- Fills the gap where a circuit board's contact tab leaves a metal cover. It steadies the tab when a cable socket is pushed on or pulled sideways, and keeps the board off the metal.
- Datum: one edge of the tab, at the cover's top face, x outward, mm.
- Tab: 1.6 thick and 27.6 wide, one of these at each edge.
- Cover: 0.8 thick aluminium. Its slot is 3.6 wide and ends at x 1, with the tab in the middle.
- Above the cover the tab must stay free for the socket from z 1.9 up.
- Under the cover the board's shoulders lie at z −3.
- Pushed in by hand, without glue or tools, and must stay put when the cover is lifted off.
- Dry air, 5 to 45 °C. Quantity: 6,000 a year.

Soft rubber can be pressed into the slot and grip by itself, so I mould the guide in EPDM.

A groove runs round three sides and takes the cover's edge. It is 0.6 mm wide for a 0.8 mm wall, so each lip pinches by 0.1 mm and no glue is needed. The lips reach 0.9 mm past the slot at the sides and 1 mm at its end. They are shallow enough to strip from the mould and to push through by hand.

Between the lips the web fills the 3.6 mm slot, with 1 mm of rubber on each face of the tab and at its edge. The guide holds the tab over 7.3 mm of its width.

Above the cover it stands only 0.8 mm high, which leaves the contacts free. Below, it ends at z −1.6, clear of the board's shoulders. The outer corners are rounded to R1.

The model, in CadQuery:

```python
"""Card guide. x = 0 is the edge of the tab, z = 0 the top of the cover."""

import cadquery as cq

COVER_T = 0.8
BOARD_T = 1.6
GUIDE_L, GUIDE_W, GUIDE_LIP, GUIDE_WEB, GUIDE_END = 9.3, 5.4, 0.8, 1, 2
GUIDE_GRIP = 0.1  # each lip pinches the cover's wall
SLOT_W = BOARD_T + 2 * GUIDE_WEB
WEB_L = GUIDE_L - GUIDE_END + GUIDE_WEB

lips = (
    cq.Workplane("XY")
    .pushPoints(
        [
            (GUIDE_END - GUIDE_L / 2, 0, (k * (COVER_T + GUIDE_LIP - GUIDE_GRIP) - COVER_T) / 2)
            for k in (-1, 1)
        ]
    )
    .box(GUIDE_L, GUIDE_W, GUIDE_LIP + GUIDE_GRIP)
    .edges("|Z")
    .edges(">X")
    .fillet(1)
)
web = cq.Workplane("XY", origin=(GUIDE_WEB - WEB_L / 2, 0, -COVER_T / 2)).box(WEB_L, SLOT_W, COVER_T)
slot = cq.Workplane("XY", origin=(-GUIDE_L / 2, 0, 0)).box(GUIDE_L, BOARD_T, GUIDE_L)

result = lips.union(web).cut(slot)
```
